An axle housing is clamped by its middle on a round table. While it is being loaded, one of its long arms needs a support underneath.

- Datum: the table's centre and top face; x to the right, y to the back.
- Table: 500 mm across, with M10 threads at x = -205 and -170, y = -88. A drum of 160 mm radius stands in the middle.
- A 20 mm thick steel pad, welded on top, will carry the arm. Its underside is at x = -399, 124.5 mm up. It reaches back from the support, and the load lies about 50 mm behind the support's centre line.
- Load: 420 N, half the housing.
- An inductive switch, 3 mm below table-top level at 256 to 277 mm radius, must sense this part as the table turns.
- 500 a year.

The support must start on the table, cross its edge and rise under the arm. A single bent strip does this: S235, 40 x 10 mm, laser-cut and bent once to an L.

The foot is 250 mm long and lies flat on the table as far as the rim. Two 11 mm holes take the screws. Its inner end stops at x = -154, 8 mm clear of the drum. Past the rim the foot runs on at table-top level, so the switch sees steel at the right height.

The leg rises 124.5 mm to the pad. The load acts 165 mm beyond the table's edge and bends the strip at 420 × 165 / 667 = 104 MPa. Because it lies 50 mm to one side it also twists the strip, by about 19 MPa of shear. Both are well within S235.

The inside bend radius is 15 mm, 1.5 times the thickness.

The model, in CadQuery:

```python
"""Arm rest. x = 0 is the table's centre and z = 0 its top face; y = 0 is the strip's centre line, which lies at y = -88 on the table."""

import cadquery as cq

CLEAR = {3: 3.4, 4: 4.5, 5: 5.5, 6: 6.6, 8: 9, 10: 11, 12: 13.5, 16: 18}

REST_SCREWS = [(-205, 0), (-170, 0)]
ARM_REST = (-154, -404, 40, 10, 124.5)  # from x, to x, width, thickness, height

x0, x1, w, t, h = ARM_REST
result = (
    cq.Workplane("XZ")
    .polyline([(x0, 0), (x1, 0), (x1, h), (x1 + t, h), (x1 + t, t), (x0, t)])
    .close()
    .extrude(w / 2, both=True)
    .edges(cq.selectors.NearestToPointSelector((x1, 0, 0)))
    .fillet(2.5 * t)
    .edges(cq.selectors.NearestToPointSelector((x1 + t, 0, t)))
    .fillet(1.5 * t)
    .copyWorkplane(cq.Workplane("XY"))
    .pushPoints(REST_SCREWS)
    .circle(CLEAR[10] / 2)
    .cutBlind(t)
)
```
